A robot's lift crank is carried by an upright lengthwise plate, 12.7 mm thick, which stands on the base plate 93 to 106 mm left of the middle. The crank's rod pushes and pulls with 11 kN, mostly lengthwise, 66 mm to one side of that plate, so the plate wants to twist. Its front edge is already held. Hold its rear edge, 252 mm further back, which is straight up to 105 mm above the base. The frame's side plates, with inner faces 284 mm each side of the middle, can take the force. The crank's housing in front and a wheel drive behind leave 14 mm lengthwise. One per robot, 500 a year.

The rod's offset puts 11 kN × 66 / 252 = 2.9 kN sideways into the plate's rear edge. I lead that to both side plates with one flat cross plate, laser-cut from 4.76 mm S355, which fits easily into the 14 mm.

It is highest where the crank's plate meets it: 103 above the base, about 2 short of the end of that plate's straight edge, so the weld runs on a straight seam. From there the top slopes down to 58 above the base at the near side plate and 28 at the far one, since bending falls toward the ends. The far end is the weakest section: 28 × 4.76 = 132 mm², or 22 MPa even if it carried the whole force alone. The lower edge is straight, for a weld to the base along its whole length.

The model, in CadQuery:

```python
"""Lift brace. Carries the lift web's rear edge, and the crank's overhung load, to both side webs.

Drawn lying flat: x runs across the robot from its middle, with the left at -x, and y runs up from the ground, with the base's top at FLOOR.
The lift web, which is the crank's plate, meets the face at z = 0.
"""

import cadquery as cq

PLATE_5 = 4.76
PLATE_6 = 6.35
BASE_Z = 26
FLOOR = BASE_Z + PLATE_6
WEB_Y = 284
BRACE_TOP = 135
LIFT_WEB_Y = -93


brace = (
    cq.Workplane("XY")
    .polyline([
        (-WEB_Y, FLOOR),
        (WEB_Y, FLOOR),
        (WEB_Y, 60),
        (LIFT_WEB_Y + 15, BRACE_TOP),
        (LIFT_WEB_Y - 35, BRACE_TOP),
        (-WEB_Y, 90),
    ])
    .close()
    .extrude(PLATE_5)
    .edges("|Z")
    .edges(">Y")
    .fillet(30)
)

result = brace
```
